Please design the first gear of a small servo's train, the one on the motor shaft. The shaft is 1.2 mm thick and ends 2.9 mm above the motor's front face, which is the datum. A fixed boss surrounds it up to 1.0 mm.

It drives a 52-tooth wheel 9.0 mm away at 6.5:1. That wheel has module 0.3, a 20 degree pressure angle, a shift of -0.45 and a root diameter of 14.58 mm, and its teeth lie 1.8 to 2.6 mm above the datum. The room round the shaft is 4.9 mm across and 3.2 mm high.

The motor gives 6.5 mN m at stall and runs at 16,000 rpm, in grease. We make 50,000 servos a year with one each.

The ratio fixes 52 / 6.5 = 8 teeth. So few would be undercut, so the profile is shifted out by 0.5 module. The tooth force is only 6.5 / 1.2 = 5.4 N, which brass takes, and brass turns and hobs quickly at this size.

The bore is 1.185 mm, 0.015 tight on the shaft. It leaves 0.38 mm of metal under the tooth roots, so I don't ask for a heavier press. The tips are turned down by 0.04 to 3.22 mm across and clear the wheel's roots by 0.10 mm.

The teeth are 1.4 mm long and end flush with the shaft. They start 0.5 mm above the fixed boss and overlap the wheel by 0.3 mm on each side, so its end float never uncovers a tooth.

CAD program (CadQuery, mm):

```python
"""Motor pinion. z = 0 is its lower end, 1.5 mm above the motor's front face."""

import math
import cadquery as cq

PINION_BACKLASH = 0.02


class Teeth:
    def __init__(self, module, count, shift, angle=20, topped=0.0, backlash=PINION_BACKLASH):
        self.module = module
        self.count = count
        self.shift = shift
        self.angle = angle  # pressure angle
        self.topped = topped  # turned off the tips
        self.backlash = backlash


MOTOR_PINION = Teeth(0.3, 8, 0.5, topped=0.04)
EDGE = 0.1
MOTOR_PRESS = 0.015
MOTOR_PINION_FACE = 1.4
MOTOR_SHAFT_D = 1.2


def tip_radius(teeth):
    return teeth.module * (teeth.count / 2 + 1 + teeth.shift) - teeth.topped


def tooth_gap(teeth):
    """The outline of one involute gap of a gear, centred on +x."""
    pressure = math.radians(teeth.angle)
    pitch = teeth.module * teeth.count / 2
    base, root = pitch * math.cos(pressure), pitch - teeth.module * (1.25 - teeth.shift)
    start, end = max(base, root), tip_radius(teeth) + 0.1 * teeth.module
    thickness = teeth.module * (math.pi / 2 + 2 * teeth.shift * math.tan(pressure)) - teeth.backlash

    def flank(radius, side):
        roll = math.acos(min(base / radius, 1))
        angle = math.pi / teeth.count - thickness / (2 * pitch) - (math.tan(pressure) - pressure) + (math.tan(roll) - roll)
        return radius * math.cos(angle), side * radius * math.sin(angle)

    upper, lower = ([flank(start + (end - start) * k / 4, side) for k in range(5)] for side in (1, -1))
    gap = cq.Workplane("XY").moveTo(*flank(root, 1))
    if root < base:
        gap = gap.lineTo(*upper[0])
    gap = (
        gap.spline(upper[1:], includeCurrent=True)
        .lineTo(end + teeth.module, 0)
        .lineTo(*lower[-1])
        .spline(lower[-2::-1], includeCurrent=True)
    )
    if root < base:
        gap = gap.lineTo(*flank(root, -1))
    return gap.close()


def ring(inner, outer, height):
    """Half section of a ring with broken edges."""
    return [(inner + EDGE, 0), (outer - EDGE, 0), (outer, EDGE), (outer, height - EDGE),
            (outer - EDGE, height), (inner + EDGE, height), (inner, height - EDGE), (inner, EDGE)]


teeth = MOTOR_PINION
face = MOTOR_PINION_FACE
bore_d = MOTOR_SHAFT_D - MOTOR_PRESS

wheel = (
    cq.Workplane("XZ")
    .polyline(ring(bore_d / 2, tip_radius(teeth), face))
    .close()
    .revolve(360, (0, 0, 0), (0, 1, 0))
)

# a tooth stands on +x
gap = tooth_gap(teeth).extrude(face)
for k in range(teeth.count):
    wheel = wheel.cut(gap.rotate((0, 0, 0), (0, 0, 1), (k + 0.5) * 360 / teeth.count))

result = wheel
```
